The camera bar of a cargo robot ends in two sawn faces about a metre above the floor, where people bend down to load. Each needs a cover that protects hands and faces and is easy to see.

The bar is 30 x 30 mm slotted aluminium profile with 2 mm corner radii. Measured inwards from its sawn end, the first 30 mm are free; then the camera begins. Outwards there's no limit. The cover carries no load beyond a knock or a tug at it, and it must not shake loose. It stands in full sun. Ten a year.

Ten caps a year don't pay for a mould, so I print them. ASA keeps its strength and colour in sunlight, and it can be bright yellow.

The cap is a square cup that slips over the bar. It covers 24 mm of it, which leaves 6 mm to the camera. The inside is 30.4 mm, 0.2 mm of play on each side, so it slides on over an anodised bar without force; a little adhesive keeps it there.

The walls are 1.6 mm, four lines of a 0.4 mm nozzle, and the closed end is 3 mm because it takes the knocks. Outer corners have a 3.6 mm radius, and the end's rim a 0.5 mm chamfer. It prints standing on that closed end, so it needs no support, and the visible face comes out flat.

The model, in OpenSCAD:

```openscad
// End cap. The outside of its closed end lies at z = 0, and z points inwards along the bar, whose sawn end lies at z = 3.

$fn = 96;

LEAD_IN = 0.5;  // chamfer round the closed end's rim
PROFILE = 30;
PROFILE_R = 2;
CAP_L = 27;
CAP_WALL = 1.6;
CAP_END = 3;
CAP_PLAY = 0.2;

eps = 0.01;
room = PROFILE + 2 * CAP_PLAY;

module rounded_square(size, r) {
    offset(r = r) square(size - 2 * r, center = true);
}

// rounded block with its bottom rim chamfered
module body(size, r, h, c) {
    p = size / 2 - r;
    hull()
        for (x = [-p, p], y = [-p, p])
            translate([x, y, 0]) {
                cylinder(h = c, r1 = r - c, r2 = r);
                translate([0, 0, c]) cylinder(h = h - c, r = r);
            }
}

difference() {
    body(room + 2 * CAP_WALL, PROFILE_R + CAP_WALL, CAP_L, LEAD_IN);
    translate([0, 0, CAP_END])
        linear_extrude(CAP_L - CAP_END + eps)
            rounded_square(room, PROFILE_R);
}
```
